This is the aisle-side wall of a plasma table's first welded section. It closes a fume duct and carries a gantry rail. Measure along from the first bulkhead's outer face, and up from the floor.

- Bulkheads, 6.35 thick, have outer faces at 0 and 2800. The section's own bottom sheet has its underside at 12.
- Partitions, 4.76 thick, stand at 560, 1120, 1680 and 2240. Each has a tab 30 high, centred at 530 and 3.5 long.
- The grate sits at 560 high, 13 inside the wall, and must not slide out.
- M8 rail screws: every 560 from 300, height 512, adjustable ±4. Gantry load: 1.1 kN.
- Valves: pairs of M4 screws, 36 apart, centred at 630, 1190, 1750 and 2310, height 212.
- M16 x 1 elbows: 265 and 295 into each 560 bay, height 240.
- A hook needs room from 186 to 490, above 556.
- Suction: 20 mbar between heights 15 and 502.
- 40 a year.

Almost everything on this wall is a hole for a neighbour, so it is one flat S235 blank, laser-cut, then drilled and tapped in a jig.

The thickness is 4.76 mm. Suction over the 487 mm between floor and duct roof gives 0.002 x 487² / 8 = 59 N mm per mm of length, or 16 MPa. The threads ask for more: 4.76 mm holds an M4 screw over nearly 1.2 diameters and gives the elbows nearly five turns. No nuts are then needed inside the duct.

The rail screws pass upright slots, 9 wide and 17 high, which give the 4 mm each way. The partition slots are 0.24 mm larger than the tabs, so the tabs place the partitions for welding.

The top edge is at 573, 13 above the grate's seat, so it keeps the grate in sideways. It drops to 556 only where the hook passes.

The part in build123d (millimetres):

```python
"""Front wall."""

from functools import cache
from build123d import *

PLATE = 6.35
HEAVY = 4.76
CLEAR = {3: 3.4, 4: 4.5, 5: 5.5, 6: 6.6, 8: 9, 10: 11, 12: 13.5}
HALF = 1320  # from the middle to a side wall's outer face
INNER = HALF - HEAVY
ZONE = 560
ZONES = 5
MODULE = ZONE * ZONES  # the section's length over its bulkheads
SILL = 12
WALL_TOP = 573
NOTCH = (186, 490, 556)  # from, to and height of the hook notch in the first wall
TAB, TAB_Z, TAB_PLAY = (3.5, 30), 530, 0.24  # tabs set the partitions in the walls, and are plug-welded behind the rails
VALVE_Y, VALVE_Z, VALVE_SCREWS = 70, 212, (-18, 18)
ELBOW_Y = (265, 295)
ELBOW_Z = 240
ELBOW_THREAD = 16
RAIL_START = 20
RAIL_SCREW_Z = 512
RAIL_SET = 4
X = Vector(1, 0, 0)
UPWARD = (Align.CENTER, Align.CENTER, Align.MIN)


def block(x0, x1, y0, y1, z0, z1, mode=Mode.ADD):
    with Locations(((x0 + x1) / 2, (y0 + y1) / 2, (z0 + z1) / 2)):
        Box(abs(x1 - x0), abs(y1 - y0), abs(z1 - z0), mode=mode)


def boss(spots, way, d, length, mode=Mode.ADD):
    with Locations(*[Plane(tuple(s), z_dir=way) for s in spots]):
        Cylinder(d / 2, length, align=UPWARD, mode=mode)


def drill(spots, way, d, depth):
    boss(spots, way, d, depth, Mode.SUBTRACT)


ZONE_MIDDLES = [ZONE * (k + 0.5) for k in range(ZONES)]


def side_wall(length, top):
    """A wall in the table's aisle-side place, with the slots for the rail profile and for the partitions."""
    block(-HALF, -INNER, PLATE, length - PLATE, SILL, top)
    for y in ZONE_MIDDLES[:round(length / ZONE)]:
        block(-HALF, -INNER, RAIL_START + y - CLEAR[8] / 2, RAIL_START + y + CLEAR[8] / 2, RAIL_SCREW_Z - RAIL_SET, RAIL_SCREW_Z + RAIL_SET, Mode.SUBTRACT)
        drill([(-HALF, RAIL_START + y, RAIL_SCREW_Z + z) for z in (-RAIL_SET, RAIL_SET)], X, CLEAR[8], HEAVY)
    if length == MODULE:
        with Locations(*[(-HALF + HEAVY / 2, ZONE * k, TAB_Z) for k in range(1, ZONES)]):
            Box(HEAVY, HEAVY + TAB_PLAY, TAB[1] + TAB_PLAY, mode=Mode.SUBTRACT)


def valve_holes(zones):
    drill([(-HALF, ZONE * k + VALVE_Y + y, VALVE_Z) for k in zones for y in VALVE_SCREWS], X, 4, HEAVY)


def elbow_holes():
    drill([(-HALF, ZONE * k + y, ELBOW_Z) for k in range(ZONES) for y in ELBOW_Y], X, ELBOW_THREAD, HEAVY)


@cache
def make_front_wall():
    with BuildPart() as wall:
        side_wall(MODULE, WALL_TOP)
        block(-HALF, -INNER, NOTCH[0], NOTCH[1], NOTCH[2], WALL_TOP, Mode.SUBTRACT)
        valve_holes(range(1, ZONES))
        elbow_holes()
    return wall.part


result = make_front_wall()
```
